- Fixed foot of a robot arm, under the turning column. Datum: bench face z = 0, on the turning axis.
- Bench: four M8 at 45° and two 8 mm dowels at 90° and 270°, on a 176 mm circle.
- Drive output above: 120 mm across, face at z = 86.5, sixteen M6 on an 80 mm circle from 11.25°, 5 mm dowel at 0°. The column, 151 across, turns from z = 100. Leads pass the middle.
- Supply cable: 10 mm, toward +x at z = 9.5; its bend relief fills a 12.5 mm hole at x = 99. Its saddles take M3 at x = 62, y = ±10.
- Inside, from below: M3 at (-54, ±15), (-44, 28) and (-25, -43); M4 earth screw at (28, 0).
- Lid: 164 × 2.5 mm, six M3 on a 155 mm circle from 30°, on a 1.5 mm sponge strip.
- Peak 430 N m twisting, 600 N m tilting. IP54. 1,000 a year.

The base is a pot, open below, so I cast it in A356 in a metal die with a plain core. The room inside has 2° of draft, which leaves a wall of 5.6 to 7.3 mm. Both ends are then turned, and it is drilled and painted.

The top is a web, 9 mm thick under the screw heads, with a 46 mm hole for the leads. Above it a 120.1 mm pilot takes the drive's output.

Tilting at 600 N m pulls hardest along a diagonal, on one bench screw: 600 / 0.176 = 3.4 kN. The screws' heads sink into the flange and bear on 11 mm of metal.

The lid lies in a recess 2.7 mm deep, so it stays clear of the bench. A step inside the lid's screws leaves the strip 1 mm, a squeeze of a third. Two ribs run down the wall beside the cable and end at z = 10.7, where the saddles are screwed up against them.

The part in CadQuery (millimetres):

```python
"""Base."""

import math
import cadquery as cq

J1_SEAM = 100  # above the floor
SEAM = 0.3  # each link stands back so far from a seam
LEAD_IN = 0.5
TICK_D, TICK_DEPTH, TICK_LENGTH = 2, 0.7, 6  # zero marks at the seams
BASE_R, BASE_RIM_R, BASE_RIM_H, BASE_FOOT_H, BASE_BLEND = 103, 98.5, 16, 22, 6
BASE_BORE_R, BASE_DRAFT = 70.5, 2
BASE_PCD, BASE_HOLE, BASE_SINK, BASE_SINK_Z = 176, 9, 15, 11  # four M8 to the bench
BASE_DOWEL, BASE_DOWEL_DEPTH = 8, 8
PLATE_D = 164
PLATE_RECESS = 2.7
PLATE_PCD = 155
PLATE_THREAD = 8
PLATE_STEP_R = 73
EARTH_X = 28
EARTH_M = 4
SUPPLY_Z = 9.5
RELIEF_X = 99
RELIEF_SINK = 15
SUPPLY_HOLE = 10.5
RELIEF_SEAT = 12.5
RELIEF_DEPTH = 8
CLAMP_X = 62
CLAMP = (8, 27, 1.2)
CLAMP_PITCH = 20
CLAMP_RIB = 7
CLAMP_THREAD = 7
CONNECTOR_X = -54
CONNECTOR_PITCH = 30
COLUMN_R = 75.3
GASKET_ROOM = 1
CLEARANCE = {2: 2.4, 2.5: 2.9, 3: 3.4, 4: 4.5, 5: 5.5, 6: 6.6}
HEAD = {2: 3.8, 2.5: 4.5, 3: 5.5, 4: 7, 5: 8.5, 6: 10}
PITCH = {2: 0.4, 2.5: 0.45, 3: 0.5, 4: 0.7, 5: 0.8, 6: 1, 10: 0.75, 12: 1}

# The large drive: its z is 0 at its seat in the link and rises toward the output
ease, m, link_m, link_n = 0.1, 5, 6, 16
flange_t, brim, race_h, spline_h = 6, 4, 24, 14
out_d, out_t, out_pcd, lip_h = 120, 12, 80, 7
web, web_hole, post_r = 9, 46, 49.5
race_top = flange_t + brim + race_h
face = race_top + 1 + spline_h + out_t
seam = race_top + m + 0.5 + lip_h + 1
pilot = out_d + ease
spot_r = (out_pcd + HEAD[link_m]) / 2 + 0.4

J1_OUT = cq.Plane((0, 0, J1_SEAM + seam), (1, 0, 0), (0, 0, -1))
J1_POST, J1_SCREW = 120, (-44, -28)


def circle_of(d, count, start=0):
    """Points on a bolt circle."""
    turns = [math.radians(start + 360 * k / count) for k in range(count)]
    return [(d / 2 * math.cos(t), d / 2 * math.sin(t)) for t in turns]


def turned(profile):
    """A body turned about z from a half section of (radius, z)."""
    return cq.Workplane("XZ").polyline(profile).close().revolve(360, (0, 0, 0), (0, 1, 0))


def drills(points, d, z0, z1, plane="XY"):
    """The holes of a pattern, as bodies to take away."""
    return cq.Workplane(plane).workplane(offset=min(z0, z1)).pushPoints(points).circle(d / 2).extrude(abs(z1 - z0))


def tapped(points, m, z, depth):
    """Blind threads from z, each with its tap drill's run-out."""
    return drills(points, m, z, z + depth).union(drills(points, m - PITCH[m], z + depth, z + depth + 2 * PITCH[m]))


BASE_WEB = J1_SEAM + seam - face - web
BASE_HOLES, BASE_DOWELS, PLATE_HOLES = circle_of(BASE_PCD, 4, 45), circle_of(BASE_PCD, 2, 90), circle_of(PLATE_PCD, 6, 30)
CONNECTOR_HOLES = [(CONNECTOR_X, way * CONNECTOR_PITCH / 2) for way in (1, -1)]
CLAMP_HOLES = [(CLAMP_X, way * CLAMP_PITCH / 2) for way in (1, -1)]
RELIEF, CLAMP_Z = cq.Plane((RELIEF_X, 0, SUPPLY_Z), (0, 1, 0), (1, 0, 0)), SUPPLY_Z + CLAMP[2]
PLATE_STEP_Z = PLATE_RECESS + GASKET_ROOM
BASE_ROOM = [(0, 0), (BASE_BORE_R, 0), (BASE_BORE_R - (BASE_WEB - 5) * math.tan(math.radians(BASE_DRAFT)), BASE_WEB - 5), (BASE_BORE_R - 7, BASE_WEB - 1), (0, BASE_WEB - 1)]


def clamp_ribs():
    """They run down the base's wall, either side of the supply cable."""
    run = BASE_BORE_R - 2 - CLAMP_X
    return (
        cq.Workplane("XY")
        .workplane(offset=CLAMP_Z)
        .pushPoints([(x + run / 2, y) for x, y in CLAMP_HOLES])
        .slot2D(run + CLAMP_RIB, CLAMP_RIB)
        .extrude(BASE_WEB - CLAMP_Z, taper=-BASE_DRAFT / 2)
    )


top = J1_SEAM - SEAM
base = turned([
    (web_hole / 2, PLATE_RECESS), (PLATE_D / 2 + 0.2, PLATE_RECESS), (PLATE_D / 2 + 0.2, 0), (BASE_R, 0), (BASE_R, 3),
    (BASE_RIM_R, BASE_RIM_H), (COLUMN_R, BASE_FOOT_H), (COLUMN_R, top), (web_hole / 2, top)])
base = base.edges(
    cq.selectors.BoxSelector((-80, -80, BASE_FOOT_H - 1), (80, 80, BASE_FOOT_H + 1), boundingbox=True)
).fillet(BASE_BLEND)

base = base.cut(turned(BASE_ROOM)).cut(drills([(0, 0)], 2 * PLATE_STEP_R, 0, PLATE_STEP_Z))
base = base.union(clamp_ribs()).cut(tapped(CLAMP_HOLES, 3, CLAMP_Z, CLAMP_THREAD))
base = (
    base
    .cut(drills([(EARTH_X, 0)], EARTH_M, BASE_WEB - 1, BASE_WEB + web))
    .cut(drills(CONNECTOR_HOLES, 3, BASE_WEB - 1, BASE_WEB + web))
)

# Holes for screws, dowel and posts, and the spot face under the heads
web_top = face + web
post_holes = circle_of(2 * post_r, 1, J1_POST) + [J1_SCREW]
base = (
    base
    .cut(drills([(0, 0)], 2 * spot_r, web_top, web_top + 2, J1_OUT))
    .cut(drills(post_holes, 3, face - 1, web_top + 2, J1_OUT))
    .cut(drills(circle_of(out_pcd, link_n, 180 / link_n), CLEARANCE[link_m], face - 1, web_top + 1, J1_OUT))
    .cut(drills(circle_of(out_pcd, 1), m, face - 1, web_top + 1, J1_OUT))
)
base = base.cut(turned([
    (0, top), (pilot / 2 + LEAD_IN, top), (pilot / 2, top - LEAD_IN), (pilot / 2, BASE_WEB + web), (0, BASE_WEB + web)]))

base = (
    base
    .cut(drills(BASE_HOLES, BASE_HOLE, 0, BASE_SINK_Z))
    .cut(drills(BASE_HOLES, BASE_SINK, BASE_SINK_Z, 30))
    .cut(drills(BASE_DOWELS, BASE_DOWEL, 0, BASE_DOWEL_DEPTH))
    .cut(tapped(PLATE_HOLES, 3, PLATE_RECESS, PLATE_THREAD))
)
base = (
    base
    .cut(drills([(0, 0)], RELIEF_SINK, 0, 10, RELIEF))
    .cut(drills([(0, 0)], RELIEF_SEAT, -RELIEF_DEPTH, 0, RELIEF))
    .cut(drills([(0, 0)], SUPPLY_HOLE, BASE_BORE_R - RELIEF_X - 1, 0, RELIEF))
)

# A zero mark that starts at the seam
base = base.cut(drills([(COLUMN_R + TICK_D / 2 - TICK_DEPTH, 0)], TICK_D, top - TICK_LENGTH, top + 1))

result = base
```
